Lens accessories for a gimbal-mounted camera clamp onto two rods. This piece holds the rods under the camera's base plate. Datum: the point midway between the rod axes.

- Rods: 15 mm laminate tubes with a 1.5 mm wall, parallel to the lens, at 30 mm to each side. They reach 92 mm forward.
- Base plate: its flat underside is 19 mm above the rod axes. It is 6 mm thick, with two M4 threads 12 mm to each side.
- Accessories weigh up to 0.3 kg.
- The crew must be able to slide or remove both rods with one key, without marking them.
- Keep it light and shallow, since it hangs lowest on the gimbal and is first to meet rough ground.
- 200 a year.

Two M4 screws have to hold this piece to the plate anyway, so I let them clamp the rods as well. They pass right up through the bracket. A 3 mm slit joins the two rod bores, and the screws cross it between them. Tightening them draws the lower half up and closes both bores at once. The 3.5 mm walls outside the rods act as hinges.

Without stops, the lower half couldn't take the usual torque of M4 screws. Each screw pulls 18 mm inside its rod's axis, on a lower half that is 9.5 mm deep and, at the screw hole, has 4.5 mm of width left. At 2 N m, about 2.5 kN a screw, that would bend with some 660 MPa. 6061-T6 yields at 276 MPa, so the bores would stay pinched.

Two M4 x 12 grub screws are therefore threaded through the lower half, 5 mm to each side of the middle, and bear on the upper half across the slit. They are set once, at assembly: with both rods in, the clamping screws are tightened to 0.3 N m, and the grub screws are run up until they touch, with threadlocker to keep them there. Reckoned as an even beam, the lower half then passes five sixths of any further pull to these stops. At 2 N m it bends with about 200 MPa: 100 from the first 375 N a screw, and 97 from the 365 N that each rod takes of the rest. With the rods out, only the outer walls bear its ends, 27 mm from the screws: up to 240 MPa, still short of yield. So the crew's one key is an ordinary hex key. The 9 mm foot stays flat on the plate up to 7.5 N m, and 0.3 kg at the rods' ends asks for 0.3 N m.

The bores are 15.05 mm, with chamfered mouths, so loosened rods slide without being scratched. They are gripped all round, which suits thin laminate tube better than a screw point would.

The bracket is 82 mm wide and only 9 mm thick, enough for accessories this light. It reaches 11 mm below the rod axes, and its upper corners slope in to a 40 mm wide foot on the plate. I mill it from 6061: outline, bores and slit in one set-up, then the screw holes from the edge.

The model, in build123d:

```python
"""Rod bracket, drawn from the datum: y is up, z runs along the rods."""

from math import acos, sin, tan
from build123d import *

CLEAR = {3: 3.4, 4: 4.5}  # clearance holes, by thread
SLIT = 3
GRIP = 0.05
LEAD_IN = 0.5  # chamfer of tube ends and of the bores that they enter
SIDES = (-1, 1)
TWIN = 26
CAGE_LOW = -100
BED_Z = CAGE_LOW + TWIN / 2
ROD_D = 15
ROD_Y = 30
ROD_Z = -106
ROD_BOLTS = 24
ROD_CLAMP = 9
ROD_STOPS = 10  # spacing of the M4 x 12 grub screws that keep the clamping screws from bending the lower half


def outline(corners, mirrored=False):
    """A face through corners (x, y) or (x, y, radius); mirrored: the corners are its half on +y."""
    if mirrored:
        corners = [*corners, *[(c[0], -c[1], *c[2:]) for c in reversed(corners) if c[1]]]
    turns = []
    for k, corner in enumerate(corners):
        before, here, after = (Vector(c[:2]) for c in (corners[k - 1], corner, corners[(k + 1) % len(corners)]))
        u, v, r = (before - here).normalized(), (after - here).normalized(), sum(corner[2:])
        half = acos(u.dot(v)) / 2
        turns.append([here + u * r / tan(half), here + (u + v).normalized() * r * (1 / sin(half) - 1), here + v * r / tan(half)] if r else [here])
    edges = []
    for turn, following in zip(turns, turns[1:] + turns[:1]):
        edges += [Edge.make_three_point_arc(*turn)] if len(turn) > 1 else []
        edges.append(Edge.make_line(turn[-1], following[0]))
    return Face(Wire(edges))


def holes(d, points):
    """Cuts circles from the open sketch."""
    with Locations(*points):
        Circle(d / 2, mode=Mode.SUBTRACT)


def facing(point, way):
    return Plane(origin=point, z_dir=way).location


def drill(d, points, way, depth):
    """Cuts holes from the points along way, in the open part."""
    with Locations(*[facing(p, way) for p in points]):
        Cylinder(d / 2, depth, align=(Align.CENTER, Align.CENTER, Align.MIN), mode=Mode.SUBTRACT)


def lead_in(d, points, way):
    """Chamfers the mouths of bores that start at the points, in the open part."""
    with Locations(*[facing(p, way) for p in points]):
        Cone(d / 2 + LEAD_IN, d / 2 - LEAD_IN, 2 * LEAD_IN, align=(Align.CENTER, Align.CENTER, Align.MIN), mode=Mode.SUBTRACT)


def mouths(d, centres, thickness):
    """Chamfers both ends of bores through a piece that lies evenly about z = 0."""
    for s in SIDES:
        lead_in(d, [(x, y, s * thickness / 2) for x, y in centres], -s * Z)


Y = Vector(0, 1, 0)
Z = Vector(0, 0, 1)

top = BED_Z - ROD_Z
with BuildPart() as bracket:
    with BuildSketch():
        add(outline([(-ROD_Y - 11, -11, 10), (ROD_Y + 11, -11, 10), (ROD_Y + 11, 9, 8), (20, top, 2), (-20, top, 2), (-ROD_Y - 11, 9, 8)]))
        holes(ROD_D + GRIP, [(s * ROD_Y, 0) for s in SIDES])
        Rectangle(2 * ROD_Y, SLIT, mode=Mode.SUBTRACT)
    extrude(amount=ROD_CLAMP / 2, both=True)
    mouths(ROD_D + GRIP, [(s * ROD_Y, 0) for s in SIDES], ROD_CLAMP)
    drill(CLEAR[4], [(s * ROD_BOLTS / 2, top, 0) for s in SIDES], -Y, top + 11)
    drill(4, [(s * ROD_STOPS / 2, -11, 0) for s in SIDES], Y, 11)  # M4 threads, from below into the slit

result = bracket.part
```
